Design the carrier for two air grippers on a turntable. Datum: centre of the table's face, z outward.

Grippers: 64 across, axes tilted 45° either way in the y-z plane, seat centres at y ±26.5, z 27.5. Round each seat, angles count from the ridge: three M5 on a 54.5 circle at 60, 180 and 300°; toward −X, air feeds at 101 and 139° on radius 26.5 and a 4 mm dowel at 120° on radius 27; toward +X, a dowel at 105°.

Table: 35 mm recess 3 deep, M6 threads on a 56 circle at ±60 and ±90° from +X, 5 mm dowel at x 27.5; 3 mm air holes at radius 6.25, at 93, 151, 209 and 267°, each in a 5 mm recess 0.65 deep with a 3 x 1 O-ring; a 7.5 mm way for leads at x 3.5.

A stop lug hangs underneath: M5 at x ±24.5, y −45, dowels at x ±15, y −42.5.

Loads: 1 kg per gripper, 320 N sideways, 6.5 N m, air at 6 bar. 500 a year, in coolant.

Two seats at 90° to each other make a roof, milled from one 6061-T6 billet, 103 x 74 and 47.4 high with its spigot, then anodised. One piece keeps the angle between the grippers and lets the air run inside.

The ridge is cut flat. A 21 mm cross bore and a 33 mm bore from the top take out weight under the ridge. The switch leads lie in an 8 mm slot along the ridge and go down through these bores to the table.

Four slanted 3.5 mm passages join the seats to the table's air holes. Each starts in a ball-shaped well, so the drill meets the surface square and does not wander. An O-ring recess surrounds each well.

The M6 screws go in from above, two under each gripper, onto seats 14 mm above the table. A spigot and one dowel locate the bracket. The lug's threads run right through, and there is a set at both ends.

The part in FreeCAD (millimetres):

```python
"""Bracket. Z runs outward on the table's axis, and the table's face lies on z = 21."""

import math
import FreeCAD as App
import Part
from FreeCAD import Vector

CORE = {3: 2.5, 4: 3.3, 5: 4.2, 6: 5, 8: 6.8, 10: 8.5, 14: 12.5}
CLEAR = {3: 3.4, 4: 4.5, 5: 5.5, 6: 6.4, 10: 10.5}
REAM_STOCK = 0.2
POINT = 140  # carbide drills
LEAD = 0.3  # lead-in of small holes
EDGE = 0.5  # chamfer of edges, and lead-in of seats
SLIP = 0.03  # play of a pilot in its recess
CLAMP_GAP = 0.15  # left open under the spigot, so that the bracket seats on the table's face; the table's O-rings seal across it
DOWEL = (4, 5.5, 6.3)
BIG_DOWEL = (5, 6.5, 7.3)
FACE_RECESS = 9
FACE_RECESS_DEEP = 1.2
LEAD_WAY, LEAD_WAY_X = 7.5, 3.5  # through table and bracket, for four switch leads of 3 mm
DUCT_D = 3
DUCT_FRONT_R = 6.25
DUCT_FRONT_STEP = 58
TABLE_FACE = 21
TABLE_RECESS, TABLE_RECESS_DEEP = 35, 3
TABLE_DOWEL_X = 27.5
BRACKET_PCD, BRACKET_SCREW_ANGLES = 56, (60, 90)  # two M6 screws under each gripper, clear of its air passages
BRACKET_W, BRACKET_L, BRACKET_TOP = 74, 103, 65.5
SEAT_APEX, SEAT_ANGLE, SEAT_OFFSET = 75, 45, 37.5  # the two seats meet on the axis; a gripper stands so far down its slope
CROSS_BORE, CROSS_BORE_Z = 21, 44
AXIAL_BORE, AXIAL_FLOOR = 33, 37
APEX_SLOT_W, APEX_SLOT_FLOOR, BRIDGE_X, WINDOW_FLOOR, WINDOW_R = 8, 57.5, 24.5, 52, 3
SIDE_TAP_Y, SIDE_TAP_Z, SIDE_TAP = 9.5, 56.5, (4, 6.5, 8)
SPIGOT_H = TABLE_RECESS_DEEP - CLAMP_GAP
BRACKET_CBORE, BRACKET_SCREW_SEAT = 10.6, 35
PASSAGE_D, PASSAGE_END, WELL_D = 3.5, 25, 5  # each slanted passage starts in a ball-shaped well, square to its drill
LEAD_MOUTH_Z, LEAD_MOUTH = 35, 2  # a wide chamfer for the leads, in the floor of the cross bore
SEAT_TAP = (5, 9.3, 15.5)  # runs out in the cross bore or the base
LUG_SCREW_X = 24.5
LUG_SCREW_Y = 45
LUG_TAP = (5, 12, 12, 180)  # through the bracket at both ends
LUG_DOWEL_X, LUG_DOWEL_Y = 15, 42.5  # the lug has a hole for one and a slot for the other
GRIPPER_TURN = {"A": -120, "B": 120}  # on its seat: the side ports of both face one way
BOLT_PCD = 54.5
BOLT_ANGLE = 60
CEILING = 27
COVER_SHOULDER = 8.5
FEED_R = 26.5
FEED_SPLAY = 19
SCALLOP_H = 2
FEEDS = {1: COVER_SHOULDER, -1: CEILING - SCALLOP_H}  # by side of the gripper's dowel: how high in the gripper each feed lets its air in; only their order counts here
SEAT_DOWEL_R, SEAT_DOWEL_ANGLE = 27, 135  # one dowel between the feeds and one off the screws' pattern: a gripper goes on one way only
SIDES = (1, -1)


def polar(r, angle):
    return r * math.cos(math.radians(angle)), r * math.sin(math.radians(angle))


LUG_DOWELS = [(side * LUG_DOWEL_X, -LUG_DOWEL_Y) for side in SIDES]
DUCTS_FRONT = [polar(DUCT_FRONT_R, 180 + (k - 1.5) * DUCT_FRONT_STEP) for k in range(4)]
BRACKET_SCREWS = [polar(BRACKET_PCD / 2, side * angle) for side in SIDES for angle in BRACKET_SCREW_ANGLES]
BOLTS = [polar(BOLT_PCD / 2, BOLT_ANGLE + 120 * k) for k in range(3)]


def facing(origin, normal):
    """The place of a hole or screw in a face with that outward normal."""
    return App.Placement(origin, App.Rotation(Vector(0, 0, 1), Vector(1, 0, 0), normal, "ZXY"))


def seat(name):
    """A gripper's seat on the bracket, with X toward the apex."""
    side = 1 if name == "A" else -1
    run, rise = polar(1, SEAT_ANGLE)
    x_dir, z_dir = Vector(0, -side * run, rise), Vector(0, side * rise, run)
    return App.Placement(Vector(0, side * SEAT_OFFSET * run, SEAT_APEX - SEAT_OFFSET * rise),
                         App.Rotation(x_dir, z_dir.cross(x_dir), z_dir, "ZXY"))


def seat_feeds(name):
    """Where a gripper's two air feeds lie on its seat, in the order of FEEDS."""
    return [polar(FEED_R, GRIPPER_TURN[name] + side * FEED_SPLAY) for side in FEEDS]


def seat_dowels(name):
    """Under a gripper's dowel hole and one of its two slots: the other would lie too near the apex."""
    turn = GRIPPER_TURN[name]
    return [polar(SEAT_DOWEL_R, turn + angle) for angle in (0, math.copysign(SEAT_DOWEL_ANGLE, turn))]


DUCT_OF = {"A": (1, 0), "B": (3, 2)}  # the duct that opens each gripper, and the one that shuts it


def passages():
    """The four air passages of the bracket, each from the middle of its well to the end of its duct."""
    return [(seat(name).multVec(Vector(*feed, -FACE_RECESS_DEEP)), Vector(*DUCTS_FRONT[duct], PASSAGE_END))
            for name, ducts in DUCT_OF.items() for feed, duct in zip(seat_feeds(name), ducts)]


def bore(*steps, lead=0, point=180, above=0):
    """A hole down from the origin, in steps of (diameter, depth), with a lead-in and the last drill's point."""
    mouth, last = steps[0][0] / 2 + lead, steps[-1]
    outline, depth = [(0, above), (mouth, above), (mouth, 0)], lead
    for d, end in steps:
        if end > depth:
            outline += [(d / 2, -depth), (d / 2, -end)]
            depth = end
    outline.append((0, -depth - (last[0] / 2 / math.tan(math.radians(point / 2)) if point < 180 else 0)))
    points = [Vector(r, 0, z) for r, z in dict.fromkeys(outline)]
    return Part.Face(Part.makePolygon(points + points[:1])).revolve(Vector(0, 0, 0), Vector(0, 0, 1), 360)


def tapped(d, depth, drilled, point=POINT, lead=LEAD):
    """A metric thread, its depth, the core drill's depth and point, the lead-in."""
    return bore((d, depth), (CORE[d], drilled), lead=lead, point=point)


def reamed(d, depth, drilled):
    """An H7 hole, its depth, the depth of the drill before it."""
    return bore((d, depth), (d - REAM_STOCK, drilled), lead=LEAD, point=POINT)


def placed(shape, place, spots=((0, 0),)):
    """Copies of a shape at spots in the XY plane of a place."""
    return [shape.transformed((place * App.Placement(Vector(x, y, 0), App.Rotation())).toMatrix()) for x, y in spots]


def bracket_outline():
    """The side of the bracket, as y and z."""
    half = [(BRACKET_L / 2, TABLE_FACE), (BRACKET_L / 2, SEAT_APEX - BRACKET_L / 2), (SEAT_APEX - BRACKET_TOP, BRACKET_TOP)]
    return half + [(-y, z) for y, z in reversed(half)]


down, spigot_end = Vector(0, 0, -1), TABLE_FACE - SPIGOT_H

# an O-ring's recess, with the well in its floor
feed = Part.makeCylinder(FACE_RECESS / 2, WELL_D, Vector(0, 0, -FACE_RECESS_DEEP))
feed = feed.fuse(Part.makeSphere(WELL_D / 2, Vector(0, 0, -FACE_RECESS_DEEP)))

corners = [Vector(-BRACKET_W / 2, y, z) for y, z in bracket_outline()]
bracket = Part.Face(Part.makePolygon(corners + corners[:1])).extrude(Vector(BRACKET_W, 0, 0))
bracket = bracket.cut(Part.makeCylinder(CROSS_BORE / 2, BRACKET_W, Vector(-BRACKET_W / 2, 0, CROSS_BORE_Z), Vector(1, 0, 0)))
bracket = bracket.cut(Part.makeBox(BRACKET_W, APEX_SLOT_W, BRACKET_TOP, Vector(-BRACKET_W / 2, -APEX_SLOT_W / 2, APEX_SLOT_FLOOR)))

# the slot's ends open into the cross bore
window_l = BRACKET_W - 2 * BRIDGE_X
for side in SIDES:
    window = Part.makeBox(window_l, APEX_SLOT_W, APEX_SLOT_FLOOR - WINDOW_FLOOR,
                          Vector(side * BRACKET_W / 2 - window_l / 2, -APEX_SLOT_W / 2, WINDOW_FLOOR))
    window = window.makeFillet(WINDOW_R, [e for e in window.Edges if e.BoundBox.ZLength > 1])
    bracket = bracket.cut(window)
bracket = bracket.removeSplitter()
bracket = bracket.makeChamfer(EDGE, [e for e in bracket.Edges if abs(abs(e.CenterOfMass.x) - BRACKET_W / 2) < 1e-4])

spigot = Part.makeCylinder((TABLE_RECESS - SLIP) / 2, SPIGOT_H, Vector(0, 0, spigot_end))
spigot = spigot.makeChamfer(EDGE, [e for e in spigot.Edges if e.CenterOfMass.z < spigot_end + 0.01])
bracket = bracket.fuse(spigot).removeSplitter()

top = App.Placement(Vector(0, 0, BRACKET_TOP), App.Rotation())
holes = placed(bore((AXIAL_BORE, BRACKET_TOP - AXIAL_FLOOR)), top)
for a in SIDES:
    for b in SIDES:
        holes += placed(tapped(*SIDE_TAP), facing(Vector(a * BRACKET_W / 2, b * SIDE_TAP_Y, SIDE_TAP_Z), Vector(a, 0, 0)))
holes += placed(bore((BRACKET_CBORE, BRACKET_TOP - BRACKET_SCREW_SEAT), (CLEAR[6], BRACKET_TOP - TABLE_FACE)), top, BRACKET_SCREWS)
holes += placed(bore((LEAD_WAY, LEAD_MOUTH_Z - spigot_end), lead=LEAD_MOUTH, above=LEAD_MOUTH),
                App.Placement(Vector(LEAD_WAY_X, 0, LEAD_MOUTH_Z), App.Rotation()))
holes.append(Part.makeCone(LEAD_WAY / 2 + LEAD, LEAD_WAY / 2, LEAD, Vector(LEAD_WAY_X, 0, spigot_end)))
for x, y in DUCTS_FRONT:
    holes += placed(bore((DUCT_D, PASSAGE_END - spigot_end + DUCT_D / 2), point=POINT), facing(Vector(x, y, spigot_end), down))
holes += placed(reamed(*BIG_DOWEL), facing(Vector(TABLE_DOWEL_X, 0, TABLE_FACE), down))
for a in SIDES:
    for b in SIDES:
        holes += placed(tapped(*LUG_TAP), facing(Vector(a * LUG_SCREW_X, b * LUG_SCREW_Y, TABLE_FACE), down))
for x, y in LUG_DOWELS:
    holes += placed(reamed(*DOWEL), facing(Vector(x, y, TABLE_FACE), down))
for name in "AB":
    holes += placed(tapped(*SEAT_TAP), seat(name), BOLTS)
    holes += placed(reamed(*DOWEL), seat(name), seat_dowels(name))
    holes += placed(feed, seat(name), seat_feeds(name))
for mouth, end in passages():
    holes += placed(bore((PASSAGE_D, (mouth - end).Length), point=118), facing(mouth, mouth - end))
for hole in holes:
    bracket = bracket.cut(hole)

result = bracket
Part.show(result)
```
